At each front corner of a slurry tank, an 8 mm frame gusset interrupts the wall, and a closing piece must lead the wall round it. Take the gusset's inner rear vertical edge as datum, with heights from the bed. The front wall's back face lies 43.5 mm forward, and the side wall's inner face 60.5 mm outward. At 100 mm the side wall folds outward into a ledge, which runs up to the gusset's rear face. The sloping floor meets the corner about 28 mm up, and the front wall's top is at 120 mm. The piece holds back abrasive water no deeper than that, and is joined tightly to all these neighbours, which are 1.5 mm stainless sheet except for the painted steel gusset. Left and right corners mirror each other; together they take 240 pieces a year.

Watertight joints to stainless sheet point to the same 1.5 mm 304, cut by laser, folded once and welded in. One fold replaces a vertical seam at the very corner, where grit would work on it.

The long leg lies flat against the gusset's rear face and ends at the side wall, 60.5 mm out. The top 20 mm or so of that end rises past the ledge and has no wall to meet; there it is welded to the gusset, as is the leg's top edge. The short leg passes the gusset's edge with 2 mm to spare and runs forward 43.5 mm to the back of the front wall. Both butt against their neighbours, so every seam can be reached from inside the tank.

The piece is 120 mm high, from the bed to the top of the front wall. Its lower 28 mm continue below the floor, which can therefore be welded to a flat face wherever its slope brings it. There are no holes or notches, and top and bottom are alike. Turned over, the same piece fits the other corner.

The model, in CadQuery:

```python
"""Tank corner, drawn for the right-hand side. Closes the tank from the front wall (fascia) round the gusset's edge to the side wall.
The origin lies on the gusset's inner rear edge at half the piece's height, 60 above the bed; x points outward, y to the rear."""

import cadquery as cq

THIN = 1.5
BEND_R = 2
POST = (200, 200, 5)
SILL = (180, 200, 4)
BEARER = (100, 100, 4)
FRONT = 60
POST_X = 1915
WALL_IN = POST_X - POST[0] / 2
BED_HALF = WALL_IN - SILL[0]
BED_Z = 195
BED_TOP = BED_Z + BEARER[1]
GUSSET_FOOT = (1573, 415)
FASCIA_Y = 15
FASCIA_TOP = 415

half = (FASCIA_TOP - BED_TOP) / 2
width = BED_HALF - THIN - GUSSET_FOOT[0]
outer = BEND_R + THIN
end = THIN - (FRONT - FASCIA_Y)

result = (
    cq.Workplane("XY")
    .moveTo(width, 0)
    .lineTo(0, 0)
    .tangentArcPoint((-BEND_R, -BEND_R), relative=False)
    .lineTo(-BEND_R, end)
    .lineTo(-outer, end)
    .lineTo(-outer, -BEND_R)
    .tangentArcPoint((0, THIN), relative=False)
    .lineTo(width, THIN)
    .close()
    .extrude(half, both=True)
)
```
